Background: a toy loader's fork is made of two equal pieces side by side, each with two tines. They are also what keeps the fork's tubes from turning against each other.

Requirements, from the centre of the fixing screw on the rear face:
- An M3 screw passes through, with a thin nut 5.5 across flats in front.
- The rear face lies on the flats, 3.4 wide between rounded edges, of two steel tubes in line. The outer one ends 2.25 mm toward the fork's middle and the other begins at 4.4 mm. It must bear on both.
- The second piece's screw is 23.8 mm away.
- Carries 20 g, which must not slide off the front.
- A 10 N sideways finger push at a tip must leave no bend.
- No sharp edges, as children handle it.
- 40,000 a year.

Two tines and a back make a U, which a progressive die cuts and folds from 1 mm strip in one piece. It is 16.6 mm wide, and its flat back reaches 5.8 mm to either side of the screw, so it bears on both tubes and keys them. The back swells to 8.8 high round the 3.2 mm hole, to seat the nut.

The tines stand on edge and reach 18.6 mm. A load bends them the stiff way, but a finger pushes the weak way: 10 N at the tip puts 10 x 18.1 / (5.2 x 1² / 6) = 209 MPa into the back beside the bend. Mild steel could stay bent, so I use C45, and harden and temper it to 250 to 300 HV after forming. It then yields at over twice that stress, yet is soft enough to bend before it snaps and not to turn brittle in the zinc bath. The bends have a 1.5 mm inside radius.

Each tine's upper edge falls toward the front and rises again at a raised nose, which stops a load sliding off. Corners are rounded and the piece is tumbled before zinc plating.

The part in CadQuery (millimetres):

```python
"""Tine bracket. Back on z = 0, two tines toward +Z."""

import cadquery as cq

M3_CLEAR = 3.2
TINE_T, TINE_BEND_R, TINE_SPAN, TINE_ROOT_HALF = 1, 1.5, 16.6, 2.6
TINE_BOSS = [(4.5, TINE_ROOT_HALF, 1.5), (2.7, 4.4, 2.5)]  # a quarter of the swelling round the screw: x, y, corner radius
TINE_OUTLINE = [(3, -TINE_ROOT_HALF, 0), (18.6, -1.9, 1.2), (18.6, 0.1, 0.5), (17.2, 0.3, 0.5), (17.2, 1.4, 0.5),
                (18.3, 1.7, 0.5), (17.6, 3, 0.8), (15.4, 3, 1.5), (14.2, 1.7, 1), (3, TINE_ROOT_HALF, 0)]


def rounded_outline(corners):
    """A sketch through corners (x, y, radius)."""
    outline = cq.Sketch().polygon([corner[:2] for corner in corners + corners[:1]])
    for x, y, r in corners:
        if r:
            outline = outline.reset().vertices(cq.selectors.NearestToPointSelector((x, y, 0))).fillet(r)
    return outline.reset()


outer = TINE_T + TINE_BEND_R
quarter = [(TINE_SPAN / 2 - outer, TINE_ROOT_HALF, 0), *TINE_BOSS]
upper = quarter + [(-x, y, r) for x, y, r in quarter[::-1]]
root = (
    cq.Workplane("XY")
    .placeSketch(rounded_outline(upper + [(-x, -y, r) for x, y, r in upper]))
    .extrude(TINE_T)
    .faces(">Z")
    .workplane(origin=(0, 0, 0))
    .hole(M3_CLEAR)
)
blade = (
    cq.Workplane("ZY", origin=(TINE_SPAN / 2, 0, 0))
    .placeSketch(rounded_outline([(outer, -TINE_ROOT_HALF, 0), *TINE_OUTLINE, (outer, TINE_ROOT_HALF, 0)]))
    .extrude(TINE_T)
)
bend = (
    cq.Workplane("XZ", origin=(TINE_SPAN / 2 - outer, 0, outer))
    .circle(outer)
    .circle(TINE_BEND_R)
    .extrude(TINE_ROOT_HALF, both=True)
    .intersect(
        cq.Workplane("XY", origin=(TINE_SPAN / 2 - outer, 0, 0))
        .box(outer, 2 * TINE_ROOT_HALF, outer, centered=(False, True, False))
    )
)
tine = bend.union(blade)

result = root.union(tine).union(tine.mirror("YZ"))
```
